When the lid of a honey stirrer is raised, a coded tongue must leave a safety switch. This part holds the tongue on the lid. Datum: the lid's top face, on the switch's centreline, 89 mm in front of the hinge axis; x runs right. The switch is 30 wide and 16 high and stands level with the lid's top on a fixed plate beside it. The lid ends at x = −19 and has two 5 mm holes at x = −60 and −46. The tongue's foot is 28 × 14, with two M4 screws at x = ±7 entering from above. Its tip hangs 16.3 below its seat, 11 behind the screws, and must enter the switch by 11. The tongue needs setting by about 1 mm fore and aft. The lid swings through 96°. Splashes of honey and wash water reach it; 200 a year.

The tongue's tip must lie at 16 − 11 = 5 mm, so its seat is 5 + 16.3 = 21.3 mm above the lid. A Z-shaped bracket reaches that height: a foot on the lid, a riser, and an arm over the switch.

It is laser-cut from 2.28 mm 304 and folded twice. The arm's underside is at 19 mm, 3 mm above the switch. The riser stands at x = −24, which leaves 7.9 mm to the switch's side and keeps the foot on the lid.

The foot has two slots, 4.5 wide with 3 mm between centres, running fore and aft. They give 1.5 mm of setting each way. The arm has two M4 threads at x = ±7, drilled and tapped after folding, so no nuts hang over the switch. At 18 mm wide, the strip carries the tongue's 14 mm foot with 2 mm to spare on each side, and stays in front of its hanging tip.

The part in OpenSCAD (millimetres):

```openscad
/*
Striker. It carries the switch's tongue, and is set on the lid by its slots.

Here x = 0 is the middle of the riser, 24 mm to the left of the switch's centreline; y and z start from the brief's datum.
*/

$fn = 96;
eps = 0.01;

CHEEK_T = 2.28;
BEND = 1.3;  // inside radius of every fold, in thicknesses
CLEAR = 4.5;  // M4
SWITCH_X = 211;
SWITCH_SIZE = [30, 75, 16];
TONGUE_HOLES = [-7, 7];
STRIKER_X = 187;
STRIKER_W = 18;
STRIKER_HOLES = [-36, -22];
STRIKER_H = SWITCH_SIZE[2] + 3 + CHEEK_T;

STRIKER_TAPS = [for (x = TONGUE_HOLES) SWITCH_X - STRIKER_X + x];

m = CHEEK_T / 2;
top = STRIKER_H - CHEEK_T;
inner = BEND * CHEEK_T;
outer = inner + CHEEK_T;
x_min = STRIKER_HOLES[0] - 7;
x_max = STRIKER_TAPS[1] + 7;

// quarter arc about c, from angle a to angle b
function arc(c, r, a, b, n = $fn / 4) =
    [for (i = [0:n]) let (t = a + (b - a) * i / n) c + r * [cos(t), sin(t)]];

module profile() {
    low = [m - outer, outer];  // centre of the lower fold
    high = [m + inner, top - inner];  // centre of the upper fold

    polygon(concat(
        [[x_min, 0]],
        arc(low, outer, -90, 0),
        arc(high, inner, 180, 90),
        [[x_max, top], [x_max, STRIKER_H]],
        arc(high, outer, 90, 180),
        arc(low, inner, 0, -90),
        [[x_min, CHEEK_T]]
    ));
}

module slot() {
    hull()
        for (y = [-1.5, 1.5])
            translate([0, y, -eps])
                cylinder(d = CLEAR, h = CHEEK_T + 2 * eps);
}

module striker() {
    difference() {
        rotate([90, 0, 0])
            linear_extrude(STRIKER_W, center = true)
                profile();

        for (x = STRIKER_HOLES)
            translate([x, 0, 0])
                slot();

        for (x = STRIKER_TAPS)
            translate([x, 0, top - eps])
                cylinder(d = 4, h = CHEEK_T + 2 * eps);  // M4
    }
}

striker();
```
